This is the part of the mower's handle that the user holds. Its ends lie outside the two tubes of the lower handle, which are 22 mm thick, 363 mm between centres, and climb rearward at 37.5°. An M8 bolt clamps each end, and this bolt line is the datum, 543 mm above the ground. Two 6 mm ribs, 76 mm long, are welded to each end to straddle the lower tube; they need a seat at least 28 mm wide.

Measured up the slope from the datum, M6 shanks cross both sides at 209 mm, and a control of 7 mm wire pivots in both sides at 397 mm. The wire must be stopped from sliding out sideways. A bracket 66 mm long is welded near the left end of the grip, on a straight.

The grip should be 850 to 1,100 mm above the ground and takes 150 N downward. Rain and sweat. 100,000 a year.

A single bent tube gives both sides and the grip without a joint. I take S235 tube, 22 × 1.5 mm, bent at twice its diameter, 44 mm, and powder coated.

The sides run 489 mm past the clamp bolts. The grip then rises 130 mm out of their plane, which brings it about 944 mm above the ground and leaves room below it for the hand controls. Each riser keeps 88 mm of straight between its bends, enough for the 66 mm bracket.

The ends are pressed flat over 96 mm. That makes them 33.7 mm wide, so the ribs get their 28 mm seat, and the bolt clamps solid metal. At the bolt each side carries 75 N at 309 mm, or 23 N m; on the flat's 528 mm³ this is 44 MPa.

The control's pivot holes go through the inner walls only. The outer walls are left whole, to stop the wire's ends.

CAD program (CadQuery, mm):

```python
"""Upper handle. x runs up the slope, and the bolt line lies at x = 521, z = 0; the grip rises toward +z."""

from math import pi
import cadquery as cq

DECK_Y = 177
TUBE = 22
TUBE_WALL = 1.5
TUBE_BEND = 44
PLATE = 3
LOWER_Y = DECK_Y + PLATE + TUBE_WALL
RIB_GAP = 0.5
UPPER_Y = LOWER_Y + TUBE / 2 + RIB_GAP + TUBE_WALL
UPPER_START, UPPER_KNOB, UPPER_FLAT, CLAMP, BAIL, UPPER_END = 478, 521, 96, 730, 918, 1010
GRIP_RISE = 130
GRIP_Y = 108
BAIL_WIRE = 7


def both_sides(half):
    return [(x, -y, z) for x, y, z in half] + half[::-1]


UPPER_PATH = both_sides([(UPPER_START, UPPER_Y, 0), (UPPER_END, UPPER_Y, 0), (UPPER_END, GRIP_Y, GRIP_RISE)])


def bent(path, radius, d, wall, flat):
    """Tube along a path. A tube's ends are pressed shut over the length flat."""
    path = [cq.Vector(*p) for p in path]
    ends = [(a, (b - a).normalized()) for a, b in (path[:2], path[:-3:-1])]
    path[0], path[-1] = (start + along * (flat + 1.2 * d) for start, along in ends)
    part = (
        cq.Workplane(cq.Plane(path[0], normal=path[1] - path[0]))
        .circle(d / 2)
        .circle(d / 2 - wall)
        .sweep(cq.Wire.makePolygon(path).fillet(radius))
    )
    width = pi * (d - wall) / 2 + wall

    for start, along in ends:

        def slot(offset, length, height):
            plane = cq.Plane(start + along * offset, (0, 0, 1), along)
            return cq.Workplane(plane).slot2D(length, height)

        def transition(inset):
            sections = [
                slot(
                    flat + 1.2 * d * (f if f < 0.9 else 1),
                    width + (d - width) * f - 2 * inset,
                    2 * wall + (d - 2 * wall) * f - 2 * inset,
                ).val()
                for f in (0, 0.25, 0.5, 0.75, 0.99)
            ]
            return cq.Workplane(obj=cq.Solid.makeLoft(sections, True))

        part = part.union(slot(0, width, 2 * wall).extrude(flat))
        part = part.union(transition(0)).cut(transition(wall - 0.02))
    return part


UPPER_HOLES = [(UPPER_KNOB, 8.3), (CLAMP, 6.3)]

result = bent(UPPER_PATH, TUBE_BEND, TUBE, TUBE_WALL, UPPER_FLAT)
for s, d in UPPER_HOLES:
    result = result.cut(cq.Workplane("XZ").center(s, 0).circle(d / 2).extrude(250, both=True))
result = result.cut(
    cq.Workplane("XZ").center(BAIL, 0).circle(BAIL_WIRE / 2 + 0.2).extrude(UPPER_Y, both=True)
)
```
